Three identical members tie the lower side rails of a self-driving factory vehicle together. All are welded in.

Datum: the vehicle's centre line, at the rails' underside.

- The rails are 40 mm high; their inner faces lie 308 mm either side of the centre line.
- Upright posts, 40 mm square, stand on the member at ±250 mm, level with the rails' top.
- Plates welded underneath need a face flush with the rails' underside.
- In the worst position, wheel suspension lugs 8 mm thick hang below at ±195 and ±267 mm. Each pair brings up to 2,400 N upward, with the cargo off centre; allow double for bumps.
- Dry indoor use; the welded frame is coated afterwards.
- 180 pieces a year.

The flush faces above and below fix a height of 40 mm, and the posts want the same width. A 40 x 40 x 3 mm square tube in S235 gives both, welds readily and needs only a saw and a drill. Its length is the clear distance between the rails, 616 mm.

Ignoring the help of the posts, a lug pair acts 77 mm from the rail. At 4,800 N that is 370 N m, and with a section modulus of about 4.2 cm³ at the vent hole the stress is 88 MPa, well under the steel's 235 MPa yield. The 3 mm wall also suits the fillet welds to posts and lugs.

Once both ends are welded against the rails, the tube is closed. A 6 mm hole through the bottom wall at mid-length lets hot air out while the last seam is made. The three positions differ only in what is welded on, so one plain piece serves them all.

CAD program (OpenSCAD, mm):

```openscad
// Lower cross tube.

$fn = 96;

WIDTH = 700;
SKIN = 2;
TUBE = 40;
TUBE_WALL = 3;
TUBE_R = 4.5;
VENT = 6;
RAIL_Y = WIDTH / 2 - SKIN - TUBE / 2;
length = 2 * RAIL_Y - TUBE;
eps = 0.01;

module drilled(d, deep) {
    translate([0, 0, -deep - eps])
        cylinder(d = d, h = deep + 2 * eps);
}

module rounded_square(size, r) {
    offset(r = r)
        square(size - 2 * r, center = true);
}

// Square tube along x, about its middle.
module box_tube(length) {
    rotate([90, 0, 90])
        linear_extrude(height = length, center = true)
            difference() {
                rounded_square(TUBE, TUBE_R);
                rounded_square(TUBE - 2 * TUBE_WALL, TUBE_R - TUBE_WALL);
            }
}

difference() {
    box_tube(length);
    translate([0, 0, -TUBE / 2])
        rotate([180, 0, 0])
            drilled(VENT, TUBE_WALL);
}
```
